- Covers the gap between the left side panel and the curved hood of a laboratory instrument, from the bench end of the front, over the top, to the rear. Appearance part; it takes knocks and wiping with 70% ethanol.
- 200 a year.
- Datum, mm: x from mid-width, y back from the front, z up from the bench.
- Cabinet outline: front y = 0, top z = 705, rear y = 660, bottom z = 65. Front and top join in an arc of radius 240.
- Hood edge at x = −538. Front panel (up to z = 373) and roof (from y = 408) end at x = −540.
- Side panel's outer face at x = −578; along front, arch and top its edge lies 32 to 36 inside the outline.
- A transfer port in the side panel begins at y = 48, from z = 81 to 316, with corners of radius 6. The trim stays clear of it.
- Screws come from inside through the 2 mm side panel at (y, z) = (43, 345), (69, 564), (240, 662) and (530, 662), and end at x = −585.5.
- One more comes through a 2 mm post, whose outer face is x = −540, at (15, 93).

The trim is a hook-shaped shell about 660 × 640 mm with a changing section. At 200 a year a steel injection tool of that size is hard to justify, so it is polyurethane cast in a mould and then painted.

The back is open and the wall 4 mm nearly throughout, so the resin cures evenly and the part leaves the mould sideways. Rim, caps and bosses run along the draw without draft, which a silicone mould allows; a rigid mould needs 1° on them first. The section starts at x = −540, 2 mm beside the hood's edge, bulges out to x = −588 and lands on the side panel in a band that ends 38 to 58 mm inside the outline. It therefore hides the panel's edge all along front, arch and top. It clears the transfer port by at least 1 mm everywhere, as the band's end steps from 47 to 56 mm inside the outline only between z = 314 and 322. With this step 2 mm lower, just 0.15 mm would be left at the port's upper front corner; the screws have 0.5 mm of play in the panel's 4.5 mm holes, so the trim could end up over the port. Caps of 4 mm close the bottom and the rear end. They end 31 mm inside the outline, but between x = −578 and the shell they run on into the landing band; without that, they would leave a slot 6 mm wide between side panel and shell, 3 mm long at the bottom and 14 mm at the rear.

Four 10 mm bosses reach the side panel and a 45 mm long one reaches the front post. Each has a 2.8 mm hole for a 3.5 mm tapping screw. The side holes end about 2 mm below the visible face, so no screw shows.

The part in build123d (millimetres):

```python
"""Left trim."""

import math
from functools import cache
from build123d import *

T = 2  # sheet of side panel and front post
BOTTOM, TOP, DEPTH = 65, 705, 660
HALF, SIDE = 540, 578  # half width between the trims, and over the side panels
ARCH, INSET = 240, 32  # radius of hood and trims; the side panel's front and top flanges lie so far inside the outline
SPRING = TOP - ARCH  # where the arch begins
TRIM_WALL = 4
TRIM_OUT = 48  # how far a trim stands out from its inner edge, which is 2 beside the hood
TRIM_ARCH = (19, 0, 45, 28, 58)
TRIM_LEG = {BOTTOM: (42, 0, 47.5, 8, 38), 135: (38, 0, 47, 11.5, 38), 143: (37.5, 0, 47, 12, 46),
            314: (28, 0, 46, 20.5, 47), 322: (27.5, 0, 46, 21, 56), SPRING: TRIM_ARCH}  # it widens above the transfer port's corner
TRIM_TOP = {ARCH: TRIM_ARCH, 595: (29, 0, 46, 24, 51), 612: (38, 12, 47, 24, 51), DEPTH: (41, 13, 47, 24, 50)}
X, Y, Z = Vector(1, 0, 0), Vector(0, 1, 0), Vector(0, 0, 1)
DOWN = (Align.CENTER, Align.CENTER, Align.MAX)
BOTH, CUT = (-1, 1), Mode.SUBTRACT


def at(point, out, along=None):
    """A place whose z points along out."""
    return Plane(point, x_dir=along or (Y if abs(out.X) > 0.5 else X), z_dir=out).location


def seats(out, points):
    return [at(p, out) for p in points]


BOSS_R = ARCH - 43
TRIM_BOSSES = [(43, 345), (ARCH - BOSS_R * math.cos(math.pi / 6), SPRING + BOSS_R / 2), (ARCH, SPRING + BOSS_R), (530, SPRING + BOSS_R)]
TRIM_TOE = (15, 93)
TRIM_SCREWS = {s: seats(-s * X, [(s * (SIDE - T), *p) for p in TRIM_BOSSES] + [(s * (HALF - T), *TRIM_TOE)]) for s in BOTH}


def prism(axis, outline, start, end):
    """An outline of (u, v) or (u, v, corner radius), extruded along X, Y or Z."""
    plane = Plane.YZ.offset(start) if axis == X else Plane.XZ.offset(-start) if axis == Y else Plane.XY.offset(start)
    with BuildPart() as body:
        with BuildSketch(plane) as sketch:
            Polygon(*[p[:2] for p in outline], align=None)
            for u, v, radius in (p for p in outline if len(p) == 3):
                fillet(sketch.vertices().sort_by_distance((u, v, 0))[0], radius)
        extrude(amount=end - start, dir=axis)
    return body.part


def rod(d, z0, z1, mode=Mode.ADD):
    with Locations((0, 0, (z0 + z1) / 2)):
        Cylinder(d / 2, abs(z1 - z0), mode=mode)


def holes(d, places, depth=12):
    with Locations(*places):
        Cylinder(d / 2, depth, align=DOWN, mode=CUT)


def trim_section(plane, sizes):
    """Across a trim: x out from its inner edge, y in from the cabinet's outline."""
    crest, drop, out, shoulder, width = sizes
    w, land = TRIM_WALL, SIDE - HALF
    with BuildSketch(plane) as section:
        with BuildLine():
            rim = Polyline((0, drop + w), (0, drop), (crest, drop), (crest + 2, drop + 2.5))
            side = Polyline((out, shoulder), (TRIM_OUT, (shoulder + width) / 2), (TRIM_OUT - 1, width - 1), (land, width), (land, width - w), (TRIM_OUT - w, width - w - 1), (out - w, shoulder + 1.5))
            RadiusArc(rim @ 1, side @ 0, -1.6 * (rim @ 1 - side @ 0).length)
            RadiusArc(side @ 1, (crest - 2, drop + w), 1.6 * (rim @ 1 - side @ 0).length)
            Line((crest - 2, drop + w), rim @ 0)
        make_face()
    return section.sketch.face()


@cache
def make_right_trim():
    leg = {z: Plane((HALF, 0, z), x_dir=X, z_dir=Z) for z in TRIM_LEG}
    top = {y: Plane((HALF, y, TOP), x_dir=X, z_dir=Y) for y in TRIM_TOP}
    cap_y, cap_z = TRIM_LEG[BOTTOM][4] - TRIM_WALL / 2, TOP - TRIM_TOP[DEPTH][4] + TRIM_WALL / 2  # beside the side panel the caps run on into the landing band
    with BuildPart() as trim:
        loft([trim_section(leg[z], sizes) for z, sizes in TRIM_LEG.items()], ruled=True)
        revolve(trim_section(leg[SPRING], TRIM_ARCH), Axis((0, ARCH, SPRING), -X), 90)
        loft([trim_section(top[y], sizes) for y, sizes in TRIM_TOP.items()], ruled=True)
        add(prism(Z, [(HALF, 1), (HALF + 40, 1), (HALF + 45.5, 9), (HALF + 45.5, cap_y), (SIDE, cap_y), (SIDE, INSET - 1), (HALF, INSET - 1)], BOTTOM, BOTTOM + TRIM_WALL))
        add(prism(Y, [(HALF, TOP - 15), (HALF + 40, TOP - 15), (HALF + 45, TOP - 25), (HALF + 45, cap_z), (SIDE, cap_z), (SIDE, TOP - INSET + 1), (HALF, TOP - INSET + 1)], DEPTH - TRIM_WALL, DEPTH))
        with Locations(at((HALF + 40.5, ARCH + 1, TOP - 22), Vector(2.8, 345, 4), Vector(345, -2.8, 0))):  # the fine ridge along the top
            rod(3, 0, 345)
        with Locations(*seats(X, [(SIDE, *p) for p in TRIM_BOSSES])):
            rod(10, 0, 7.5)
        with Locations(at((HALF, *TRIM_TOE), X)):
            rod(10, 0, 45)
        holes(2.8, TRIM_SCREWS[1], 10)
    return trim.part


result = mirror(make_right_trim(), Plane.YZ)
```
